A gate holds back queued products with fingers that hang from a bar across the conveyor. I need the bar, in one version for two lines; 160 a year.

Datum: the centre of its top face, y across the line. On top stand two guide rods, 16 mm thick with M8 threads, at y ±145, and in the middle the lifting cylinder's rod with an M6 thread. When the gate is up, a beam passes 20 mm above the bar; when it is down, 100 mm.

The fingers are 12 mm thick and 142 long, each with an M6 thread in its top. Every lane needs two. One line has three lanes, centred at y 0 and ±80, for 58 mm cans. The other has two, centred at ±60, for jars whose 40 mm necks pass between the raised fingers.

The queue pushes the fingers with up to 360 N, about 150 mm below the datum.

The two lines can share one row of holes. At y ±20, ±60 and ±100 each can lane gets a pair 40 mm apart. For jars I leave out the fingers at ±60, and the remaining pairs stand 80 apart. That leaves 68 mm clear for a 40 mm neck.

The bar is aluminium, 70 x 340 mm and 15 thick, milled because its screw heads are sunk at different depths. The queue twists it with 360 x 150 = 54 N m, half to each guide rod. That gives about 6 MPa.

The rods' screws come from below and are sunk flush, so only the fingers hang over the products. The fingers' screws come from above. Their heads stand 6 mm proud, which the 20 mm under the beam allows. Fingers can be changed from there with the gate down, when the beam is 100 mm away; with it up, the 14 mm left over the heads are too little for a key. The row of fingers lies 25 mm off the bar's middle.

The model, in CadQuery:

```python
"""Gate bar. To let a batch go, the queue's belt stops, the gate shifts ahead off the queue and lifts, and the belt runs until the eyes have counted the batch.

The next belt draws the batch away; the fingers come down in the gap, and shift back to square the lanes on the queue's own belt."""

import cadquery as cq

CLEARANCE = {3: 3.4, 4: 4.5, 5: 5.5, 6: 6.6, 8: 9, 10: 11, 12: 13.5, 16: 17.5, 20: 22}
HEAD = {3: 5.5, 4: 7, 5: 8.5, 6: 10, 8: 13, 10: 16, 12: 18, 16: 24, 20: 30}  # ISO 4762

GATE_RODS = [(0, -145), (0, 145)]
FINGER_SPOTS = [(-25, y) for y in range(-100, 101, 40)]

part = (
    cq.Workplane("XY", origin=(0, 0, -15))
    .box(70, 340, 15, centered=(True, True, False))
    .edges("|Z")
    .fillet(8)
)
part = (
    part.faces("<Z")
    .workplane(origin=(0, 0, -15))
    .pushPoints(GATE_RODS)
    .cboreHole(CLEARANCE[8], HEAD[8] + 2, 8.5)
)
part = (
    part.faces("<Z")
    .workplane(origin=(0, 0, -15))
    .cboreHole(CLEARANCE[6], HEAD[6] + 1, 6.5)
)
part = (
    part.faces(">Z")
    .workplane(origin=(0, 0, 0))
    .pushPoints(FINGER_SPOTS)
    .hole(CLEARANCE[6])
)

result = part
```
